In a vacuum trap, four upright 4 mm rods carry a stack of thin plates. This spacer slides on a rod and keeps two levels 36 mm apart, clamped by nuts at the top of the rod.

- Its ends bear on M4 nuts (7 mm across flats), M4 washers or the plates.
- The edge of a large gas opening in one plate comes within 5.1 mm of the rod's axis and should stay clear.
- The lowest plate has no other cooling than through its four columns: each spacer should conduct at least 0.012 W/K.
- No air may stay trapped round the rod when the trap is pumped down.
- Ammonia, hydrogen chloride, hot-water washing, 150 °C.
- Needed: 1600 a year.

The heat path sets the wall. Stainless 304 suits the gas but conducts only about 15 W/m·K, so the section has to be generous. With 8 mm outside and a 4.4 mm bore it is 35 mm², and 15 × 35e-6 / 0.036 = 0.015 W/K.

Eight millimetres is also near the most that fits: its edge is 4 mm from the axis, and 0.2 mm of play on the rod still leaves 0.9 mm to the gas opening.

A 1.5 mm hole through one wall at mid-length lets out the air between rod and bore. Tube with a 1.8 mm wall is not a stock size, so the spacer is drilled 4.4 mm through, faced and parted from 8 mm bar on a lathe, which gives square ends and a true 36 mm length; the vent is drilled in a jig.

CAD program (CadQuery, mm):

```python
"""Long spacer."""

import cadquery as cq

SPACER_D = 8
SPACER_BORE = 4.4
SPACER_VENT = 1.5
LONG_SPACER = 36


def make_ring(outside, bore, height):
    """A plain ring, standing on z = 0."""
    return cq.Workplane("XY").circle(outside / 2).circle(bore / 2).extrude(height)


# vents the column
vent = (
    cq.Workplane("XZ")
    .center(0, LONG_SPACER / 2)
    .circle(SPACER_VENT / 2)
    .extrude(-SPACER_D)
)

spacer = make_ring(SPACER_D, SPACER_BORE, LONG_SPACER).cut(vent)

result = spacer
```
